This piece is the pressure chamber, rod guide and mount of a small air cylinder. Distances run rearward from the face that meets the panel.
1. Mount: M14 x 1 through a panel up to 5 mm thick, plus a 4 mm nut.
2. Rod: 5.97 to 5.98 mm, with a U-cup seal 6 x 9 x 2.1 ahead of its guide.
3. Piston: 14.9 mm lands; seal 15.4 mm when free, entering from the rear. Its 13 mm bumper stops at 3.5, led by an 8.2 mm collar 1.5 long. Drawn in, its seal groove ends at 35.2.
4. Rear cover: 15.95 mm, shoulder at 39.85, back at 43, sealed in its seat by a 14 x 1 O-ring in a groove from 40.7 to 42.2, held by a DIN 472 16 x 1 circlip.
5. M5 ports at 6 and 38.5 on one side; fittings seal 8 mm across.
6. A 4 mm round switch on either side, under M3 screws at 13.5 and 29.5.
7. Proof 10.5 bar; coolant mist; 5,000 a year.

Two switch seats and a port face run the full length, so I draw them into a C360 brass bar, then saw, turn, drill, tap and nickel plate it. The plated body also guides the rod directly, in a reamed 6 mm hole 6.6 mm long.

The rod seal sits in a closed groove, 9 mm across and 2.5 wide, behind a 6.3 mm lip. The 15 mm bore runs from 3.5 to 36.8. A 20 degree cone then opens it to 15.6 mm, so the piston seal passes the rear port's drilling untouched. A 9 mm recess in the front wall takes the collar.

The cover's seat is 16 mm with its shoulder at 39.5, which leaves 0.35 mm for fitting the circlip. With the plain face 9 mm from the axis, the seat wall is 1.0 mm and sees 1.05 × 8/1.0 = 8.4 MPa at proof. Over the circlip groove only 0.6 mm remains.

The 10 mm nose holds panel and nut. The rib is 10 mm wide, with 8.4 mm flat for the fittings.

The part in FreeCAD (millimetres):

```python
"""Body."""

import math
import FreeCAD as App
import Part
from FreeCAD import Vector

BORE = 15
ROD_D = 6
BODY_L = 45.5
BODY_W = 20  # across the side flats
BODY_BASE = 9  # axis to the plain face
BODY_CHAMFER = 3
LIP_Y, LIP_R = 7.5, 1  # the lips of the switch channels
RIB_TOP, RIB_R = 15.5, 0.8
RIB_W = 10
CHANNEL_D, CHANNEL_X, CHANNEL_Y = 4.2, 6.5, 9
NOSE_D = 14
NOSE_L = 10
NOSE_CHAMFER = 0.7
NOSE_RELIEF_D, NOSE_RELIEF_L = 12.6, 1.5
LEAD_IN = 0.3
DRILL_POINT = 118
MOUTH_D, MOUTH_L = 6.3, 1.5  # the nose lip clears the rod
GLAND_D, GLAND_L = 9, 2.5  # the rod seal's groove
GLAND_AT = MOUTH_L - NOSE_L
BORE_AT = 3.5  # the front wall
RECESS_D, RECESS_L = 9, 2  # room for the collar in the front wall, down to the drill's cone
BORE_END, ENTRY_ANGLE = 36.8, 20  # the cone that leads the piston seal in, ahead of the rear airway
ENTRY_D = BORE + 0.6  # the piston seal passes the rear airway without touching it
ENTRY_AT = BORE_END + (ENTRY_D - BORE) / 2 / math.tan(math.radians(ENTRY_ANGLE))
SEAT_D, SEAT_AT = 16, 39.5  # the cover's seat and its shoulder
CLIP_GROOVE_D, CLIP_GROOVE_W, CLIP_EDGE = 16.8, 1.15, 1.2  # DIN 472, 16 x 1: the width lies within 1.1 H13
CLIP_GROOVE_END = BODY_L - LEAD_IN - CLIP_EDGE
CLIP_GROOVE_AT = CLIP_GROOVE_END - CLIP_GROOVE_W
GASKET_RAMP_D, GASKET_RAMP_ANGLE = 16.5, 30  # leads the cover gasket out of the circlip groove
PORT_AT = (6, 38.5)
PORT_D, PORT_PITCH = 5, 0.8  # M5 x 0.8, for fittings that seal on the rib's top
PORT_THREAD_L = 5.2  # 4 of full thread and the tap's lead
PORT_CORE_D, PORT_CORE_L, PORT_POINT = PORT_D - PORT_PITCH, 6.4, 140
PORT_SINK_D = 5.2
AIRWAY_D = 1.2
HOLDER_AT, HOLDER_Y = (13.5, 29.5), 12.8
HOLDER_D = 3
HOLDER_SINK_D = 3.4


def run(rise, angle):
    """Length of a cone that rises so far at this angle to its axis."""
    return rise / math.tan(math.radians(angle))


def revolved(points, base, axis):
    """The solid of revolution of a closed profile."""
    return Part.Face(Part.makePolygon(points + points[:1])).revolve(base, axis, 360)


def body_section():
    """The drawn bar: a chamfered block, a rib, and a switch channel on each side of the rib."""
    w, rib, r = BODY_W / 2, RIB_W / 2, CHANNEL_D / 2
    lip_x = CHANNEL_X + math.sqrt(r**2 - (CHANNEL_Y - LIP_Y)**2)  # where the channel meets the lip
    rib_y = CHANNEL_Y + math.sqrt(r**2 - (CHANNEL_X - rib)**2)  # where it meets the rib
    lip_mid = LIP_R * (1 - math.sqrt(0.5))
    rib_mid = RIB_R * (1 - math.sqrt(0.5))
    sides = []
    for side in (1, -1):  # each from the plain face up to the rib's top
        base = Vector(side * (w - BODY_CHAMFER), -BODY_BASE, 0)
        flat_low = Vector(side * w, BODY_CHAMFER - BODY_BASE, 0)
        flat_high = Vector(side * w, LIP_Y - LIP_R, 0)
        lip_out = Vector(side * (w - LIP_R), LIP_Y, 0)
        lip_in = Vector(side * lip_x, LIP_Y, 0)
        rib_low = Vector(side * rib, rib_y, 0)
        rib_high = Vector(side * rib, RIB_TOP - RIB_R, 0)
        top = Vector(side * (rib - RIB_R), RIB_TOP, 0)
        sides.append([
            Part.LineSegment(base, flat_low),
            Part.LineSegment(flat_low, flat_high),
            Part.Arc(flat_high, Vector(side * (w - lip_mid), LIP_Y - lip_mid, 0), lip_out),
            Part.LineSegment(lip_out, lip_in),
            Part.Arc(lip_in, Vector(side * (CHANNEL_X - r), CHANNEL_Y, 0), rib_low),
            Part.LineSegment(rib_low, rib_high),
            Part.Arc(rib_high, Vector(side * (rib - rib_mid), RIB_TOP - rib_mid, 0), top),
        ])
    right, left = sides
    plain_face = Part.LineSegment(Vector(BODY_CHAMFER - w, -BODY_BASE, 0), Vector(w - BODY_CHAMFER, -BODY_BASE, 0))
    rib_top = Part.LineSegment(Vector(rib - RIB_R, RIB_TOP, 0), Vector(RIB_R - rib, RIB_TOP, 0))
    outline = [plain_face] + right + [rib_top] + left[::-1]
    return Part.Face(Part.Wire([e.toShape() for e in outline]))


recess_floor = BORE_AT - RECESS_L
section = body_section()
body = section.extrude(Vector(0, 0, BODY_L))

# threaded nose with its relief
nose = revolved([Vector(x, 0, z) for x, z in (
    (0, -NOSE_L), (NOSE_D / 2 - NOSE_CHAMFER, -NOSE_L), (NOSE_D / 2, NOSE_CHAMFER - NOSE_L),
    (NOSE_D / 2, -NOSE_RELIEF_L), (NOSE_RELIEF_D / 2, -NOSE_RELIEF_L),
    (NOSE_RELIEF_D / 2, 0), (0, 0))], Vector(0, 0, 0), Vector(0, 0, 1))
body = body.fuse(nose).removeSplitter()

# mouth, gland, rod bearing, recess, bore, entry, cover seat and circlip groove
bore = revolved([Vector(x, 0, z) for x, z in (
    (0, -NOSE_L), (MOUTH_D / 2 + LEAD_IN, -NOSE_L), (MOUTH_D / 2, LEAD_IN - NOSE_L),
    (MOUTH_D / 2, GLAND_AT), (GLAND_D / 2, GLAND_AT),
    (GLAND_D / 2, GLAND_AT + GLAND_L), (ROD_D / 2, GLAND_AT + GLAND_L),
    (ROD_D / 2, recess_floor - run((RECESS_D - ROD_D) / 2, DRILL_POINT / 2)),
    (RECESS_D / 2, recess_floor), (RECESS_D / 2, BORE_AT), (BORE / 2, BORE_AT),
    (BORE / 2, BORE_END), (ENTRY_D / 2, ENTRY_AT), (ENTRY_D / 2, SEAT_AT), (SEAT_D / 2, SEAT_AT),
    (SEAT_D / 2, CLIP_GROOVE_AT - run((GASKET_RAMP_D - SEAT_D) / 2, GASKET_RAMP_ANGLE)),
    (GASKET_RAMP_D / 2, CLIP_GROOVE_AT), (CLIP_GROOVE_D / 2, CLIP_GROOVE_AT),
    (CLIP_GROOVE_D / 2, CLIP_GROOVE_END), (SEAT_D / 2, CLIP_GROOVE_END),
    (SEAT_D / 2, BODY_L - LEAD_IN), (SEAT_D / 2 + LEAD_IN, BODY_L), (0, BODY_L))],
    Vector(0, 0, 0), Vector(0, 0, 1))
body = body.cut(bore)

for z in PORT_AT:  # port thread, core hole and airway
    port = revolved([Vector(x, RIB_TOP - depth, z) for x, depth in (
        (0, 0), (PORT_SINK_D / 2, 0), (PORT_D / 2, (PORT_SINK_D - PORT_D) / 2),
        (PORT_D / 2, PORT_THREAD_L), (PORT_CORE_D / 2, PORT_THREAD_L), (PORT_CORE_D / 2, PORT_CORE_L),
        (AIRWAY_D / 2, PORT_CORE_L + run((PORT_CORE_D - AIRWAY_D) / 2, PORT_POINT / 2)),
        (AIRWAY_D / 2, RIB_TOP), (0, RIB_TOP))], Vector(0, 0, z), Vector(0, 1, 0))
    body = body.cut(port)

for z in HOLDER_AT:  # switch holder threads, through the rib
    body = body.cut(Part.makeCylinder(HOLDER_D / 2, RIB_W, Vector(-RIB_W / 2, HOLDER_Y, z), Vector(1, 0, 0)))
    for side in (-1, 1):
        body = body.cut(Part.makeCone(HOLDER_SINK_D / 2, 0, HOLDER_SINK_D / 2,
                                      Vector(side * RIB_W / 2, HOLDER_Y, z), Vector(-side, 0, 0)))

result = body.removeSplitter()
Part.show(result)
```
